A drone's status lamp shines through a slot in the nose of its plastic cover, and this part closes the slot against rain; 100 are made a year. Take the middle of the slot's top edge as datum. The slot runs 25 mm down a wall that leans back 22° from upright. It is 88 mm wide at the top and 68 mm at the bottom before its corners are rounded, by 3.5 mm above and 20 mm below. The wall is 1.2 mm thick and curves gently in both directions. The lamp's upright face stands 22 mm behind the datum. The window must look dark when the lamp is off, and carries no load.

The wall is curved both ways, so a flat pane would not follow it. For 100 a year I print the window in smoked resin, which gives the curve and a stepped edge in one piece and lets the lamp through.

A raised middle fills the slot with 0.3 mm of play all round, and its face lies 0.4 mm below the cover's outside so that it never stands proud. Behind it a flange laps the wall by 3.5 mm. That is the bonding surface and the seal, with 0.15 mm left for adhesive.

The middle is 2.8 mm thick and the flange about 1.9 mm. The window goes in from behind, so a knock from outside pulls on the adhesive of the flange, while the cover's edge holds it from falling out forward.

The part in build123d (millimetres):

```python
"""Nose window."""

import math
from build123d import *

WALL = 1.2
ROOF = [(-201, -40), (-199, -20), (-196, 0), (-186, 24), (-165, 46), (-130, 65), (-92, 78), (-30, 87), (50, 91), (130, 91), (200, 85), (280, 68)]  # y, z
CROWN, CROWN_X = 22, 165  # the roof falls so far at that distance from the middle
SLOT_W, SLOT_H, SLOT_TILT, SLOT_AT = 86, 25, 22, (0, -186, 25)  # nose slot; SLOT_AT is the middle of its top edge
WINDOW_LAP = 3.5


def polar(radius, angle):
    return radius * math.cos(math.radians(angle)), radius * math.sin(math.radians(angle))


def both_sides(half):
    """A closed outline from its +x half."""
    return half + [(-x, y) for x, y in reversed(half) if x]


def inset(points, by, closed=False):
    """The points moved to the left of their run."""
    run, moved = [Vector(p) for p in points], []
    for k, point in enumerate(run):
        way = Vector()
        if closed or k > 0:
            way += (point - run[k - 1]).normalized()
        if closed or k < len(run) - 1:
            way += (run[(k + 1) % len(run)] - point).normalized()
        way = way.normalized()
        moved.append((point.X - way.Y * by, point.Y + way.X * by))
    return moved


def roof_body(wall):
    profiles = []
    for x in (-CROWN_X, 0, CROWN_X):
        points = [Vector(x, y, z - CROWN * (x / CROWN_X) ** 2) for y, z in inset(ROOF, -wall)]
        under = Wire.make_polygon([points[-1], (x, points[-1].Y, -80), (x, points[0].Y, -80), points[0]], close=False)
        profiles.append(Wire([Edge.make_spline(points), *under.edges()]))
    return Solid.make_loft(profiles)


SLOT_PLANE = Plane(SLOT_AT, x_dir=(1, 0, 0), z_dir=(0, *polar(1, 180 - SLOT_TILT)))


def slot_outline(grow=0.0):
    """Straight along the top, with round lower corners."""
    with BuildSketch() as slot:
        Polygon(*both_sides([(SLOT_W / 2 - 9, -SLOT_H), (SLOT_W / 2 + 1, 0)]), align=None)
        fillet(slot.vertices().group_by(Axis.Y)[0], 20)
        fillet(slot.vertices().group_by(Axis.Y)[-1], 3.5)
        if grow:
            offset(amount=grow)
    return slot.sketch


plug, flange = SLOT_PLANE * slot_outline(-0.3), SLOT_PLANE * slot_outline(WINDOW_LAP)
face, seat, back = roof_body(0.4), roof_body(WALL + 0.15), roof_body(WALL + 2)
with BuildPart() as window:
    extrude(flange, amount=12, both=True)
    add(seat, mode=Mode.INTERSECT)
    extrude(plug, amount=12, both=True)
    add(face, mode=Mode.INTERSECT)
    add(back, mode=Mode.SUBTRACT)

result = window.part
```
